Two of these connect the AA cells of a toy's handset, one at a plus pip and one behind a minus spring with an inner diameter of 3.8 mm, which is soldered to it and pushes with up to 3.4 N. That makes 200,000 a year.

Each stands against the plastic end wall of the cell bay. Measured from the cell's axis, the bay's floor is 7.15 mm below and 1.6 mm thick, with a slot of 3.6 x 0.8 mm at the wall's foot. The door closes 7.5 mm above. From 4.3 mm above the axis upward the wall has a groove 12.2 mm long and 0.6 mm wide. Two ribs on the wall, 10.2 mm apart, stand 1.3 mm in front of the contact's face, and the groove runs along the wall's face about 1 mm into each of them. The contact must stay in with the door off, and a wire is soldered to it behind the floor.

Steel strip of 0.3 mm, stamped and nickel plated, is stiff enough against a wall and takes solder.

A bar of 12 x 3 mm drops into the groove at the top. Below it a tongue 9.4 mm wide fits between the ribs. From the tongue a tab 3 mm wide passes the slot in the floor and is bent over behind it by 2.5 mm. That holds the contact while the door is off, and gives the wire its place.

On the cell's axis the tongue has an emboss 0.8 mm high, 3.6 mm wide at its foot and 2 mm at its top. It does two jobs, so one shape serves both places: it meets the plus pip, and it centres the spring. Being lower than the 1.3 mm ribs, it does not touch the flat end of a cell put in the wrong way round. A 1.5 mm hole pilots the strip through the die.

The model, in CadQuery:

```python
"""Cell contact, as it is set in the bay; until then its tab is straight.

y = 0 is the groove's floor, 4.3 mm above the cell's axis; z = 0 is the back, against the wall.
AA_W is the height of the cell's axis above the handset's seam.
"""

import cadquery as cq

RIB = 1.6
DOOR_T = 1.6
HANDSET_BACK_W = 13.5
AA_D = 14.3
AA_W = 4.4
CONTACT_T, CONTACT_BAR, CONTACT_TONGUE, CONTACT_HOLE = 0.3, (12, 3), (9.4, 9), 1.5
TAB_W = 3
TAB_LAP = 2.5
TAB_TIP_R = 0.8
TAB_BEND_R = 0.3
EMBOSS = (2, 0.8)

AA_FLOOR_W, AA_DOOR_W = AA_W - AA_D / 2, HANDSET_BACK_W - DOOR_T
CONTACT_W = AA_DOOR_W - 0.2 - CONTACT_BAR[1]
TAB_SEAT_W = AA_FLOOR_W - RIB  # the back of the bay's floor
TAB_REACH = CONTACT_W - TAB_SEAT_W - TAB_BEND_R  # from a contact's bar to where its tabs bend

# A bar along x from y = 0 up, with a tongue below it
length, height = CONTACT_BAR
width, reach = CONTACT_TONGUE
bar = (
    cq.Workplane("XY")
    .box(length, height, CONTACT_T, centered=(True, False, False))
    .edges("|Z")
    .fillet(0.4)
)
tongue = (
    cq.Workplane("XY")
    .box(width, reach, CONTACT_T, centered=(True, False, False))
    .translate((0, -reach, 0))
    .edges("|Z and <Y")
    .fillet(1.5)
)

# The tab runs on from the tongue, and its end is bent over
outer = TAB_BEND_R + CONTACT_T
tab = (
    cq.Workplane("YZ")
    .moveTo(-reach, 0)
    .lineTo(-TAB_REACH, 0)
    .tangentArcPoint((-TAB_REACH - outer, outer), relative=False)
    .lineTo(-TAB_REACH - outer, outer + TAB_LAP)
    .lineTo(-TAB_REACH - TAB_BEND_R, outer + TAB_LAP)
    .lineTo(-TAB_REACH - TAB_BEND_R, outer)
    .tangentArcPoint((-TAB_REACH, CONTACT_T), relative=False)
    .lineTo(-reach, CONTACT_T)
    .close()
    .extrude(TAB_W / 2, both=True)
    .edges("|Y and >Z")
    .fillet(TAB_TIP_R)
)

# The inner corners, where the tongue meets the bar and the tab meets the tongue
tongue_root = cq.selectors.BoxSelector(
    (-width / 2 - 0.1, -0.1, 0), (width / 2 + 0.1, 0.1, CONTACT_T)
)
tab_root = cq.selectors.BoxSelector(
    (-TAB_W / 2 - 0.1, -reach - 0.1, 0), (TAB_W / 2 + 0.1, -reach + 0.1, CONTACT_T)
)
plate = bar.union(tongue).union(tab).edges("|Z").edges(tongue_root + tab_root).fillet(0.3)

# The emboss meets a cell's pip, or seats a spring; the hole pilots the strip.
top, rise = EMBOSS
emboss = cq.Workplane(
    obj=cq.Solid.makeCone(top / 2 + rise, top / 2, rise, pnt=cq.Vector(0, AA_W - CONTACT_W, 0))
)
result = (
    plate.union(emboss.translate((0, 0, CONTACT_T)))
    .cut(emboss)
    .pushPoints([(0, 0)])
    .circle(CONTACT_HOLE / 2)
    .cutThruAll()
)
```
